Each end of a gas stick's body needs a piece that joins it to 12.7 mm tube (12.83 mm at most) by a twin-ferrule fitting: the nut runs on 3/4-20 UNEF, the tube enters 12.7 mm, and the front ferrule seats in a cone at 20° to the axis. Measured from the body's 20 mm end face, the port is tapped M14 x 1 for 13 mm and then 13 mm in bore to a flat floor at 15 mm, where a 10 x 1.5 mm PTFE O-ring must be squeezed to 1.2 mm; at the inlet an 8.5 mm filter disc lies flush with that floor and must not back out, and the passages beyond are 4.75 and 6 mm. It holds 34.5 bar of nitrogen, argon, dry air or oxygen, 52 bar at proof, from -40 to 70 °C, may stand 20.9 mm off the face, and is needed 6,000 times a year.

Oxygen at 34.5 bar and two threads on one axis suit a piece turned from 316 bar, passivated and degreased for oxygen. A 22 mm hexagon is milled on it, so a wrench can hold it while the tube nut is tightened.

The hexagon seats on the body's end face. The shoulder behind the O-ring then stops 13.8 mm deep and leaves the ring its 1.2 mm, however hard the fitter pulls. A 9.8 mm tip inside the ring makes a gland 1.6 mm wide, which the cord fills to 92 %, so the PTFE has little room to creep. The tip ends 0.1 mm off the floor and overlaps the filter's rim, which keeps the disc in.

The 6.5 mm bore is wider than both passages, and its step stops the tube. Round the tube the wall is 2.25 mm at the neck beside the hexagon: 5.2 x 12.9 / (2 x 2.25) = 15 MPa at proof. Necks of 17.4 and 12.7 mm let the threading tools run out.

The model, in build123d:

```python
"""Connector."""

import math
from build123d import *

LENGTH = 205.75
EDGE = 0.3  # broken edges
FINE = 1  # pitch of all metric fine threads
O_DEPTH = 1.2
O_WIDTH = 1.6
RUN_D = 20
BODY_END = 82
PORT_THREAD = 14
PORT_L = 15
TUBE_THREAD = 19.05
TUBE_NECK = 17.4
TUBE_SOCKET, TUBE_DEPTH, CONE_D, CONE_ANGLE = 12.9, 12.7, 15.3, 20  # takes ASTM A269 tube of 12.83
WAY_D = 6.5
STUB_NECK = 12.7
STUB_L = PORT_L - 0.1
STUB_THREAD_SPAN = (3.7 - PORT_L, -2.7)
STUB_TIP = PORT_THREAD - FINE - 2 * O_WIDTH
HEX_AF, HEX_L, TIP = 22, 7.5, LENGTH / 2 - BODY_END
TUBE_THREAD_SPAN = (11.5, TIP - 2.3)
CONNECTOR_STUB = [(STUB_TIP - EDGE, -STUB_L), (STUB_TIP, EDGE / 2 - STUB_L), (STUB_TIP, O_DEPTH - PORT_L),
                  (STUB_NECK, O_DEPTH - PORT_L), (STUB_NECK, STUB_THREAD_SPAN[0] - 0.7),
                  *[(PORT_THREAD, z) for z in STUB_THREAD_SPAN], (STUB_NECK, STUB_THREAD_SPAN[1] + 0.7), (STUB_NECK, 0),
                  (RUN_D + 0.5, 0), (HEX_AF + 4, 1.6)]
CONNECTOR_NOSE = [(TUBE_NECK - 2 * EDGE, TIP), (TUBE_NECK, TIP - EDGE), (TUBE_NECK, TUBE_THREAD_SPAN[1] + 0.9),
                  *[(TUBE_THREAD, z) for z in TUBE_THREAD_SPAN[::-1]], (TUBE_NECK, TUBE_THREAD_SPAN[0] - 0.9),
                  (TUBE_NECK, HEX_L), (HEX_AF, HEX_L), (HEX_AF + 4, HEX_L - 0.7)]
CONNECTOR_SOCKET = [(CONE_D, TIP), (TUBE_SOCKET, TIP - (CONE_D - TUBE_SOCKET) / 2 / math.tan(math.radians(CONE_ANGLE))),
                    (TUBE_SOCKET, TIP - TUBE_DEPTH), (WAY_D, TIP - TUBE_DEPTH)]
CUT = Mode.SUBTRACT


def half(section):
    """The half face between a section and the Z axis."""
    points = [(0, section[0][1]), *section, (0, section[-1][1])]
    return Face(Wire.make_polygon([(d / 2, 0, z) for d, z in points]))


with BuildPart() as connector:
    revolve(half(CONNECTOR_STUB + CONNECTOR_NOSE[::-1]), Axis.Z)
    with BuildSketch():
        RegularPolygon(HEX_AF / 2, 6, major_radius=False)
    extrude(amount=TIP, both=True, mode=Mode.INTERSECT)
    revolve(half(CONNECTOR_SOCKET[:-1]), Axis.Z, mode=CUT)
    Hole(WAY_D / 2)

result = connector.part
```
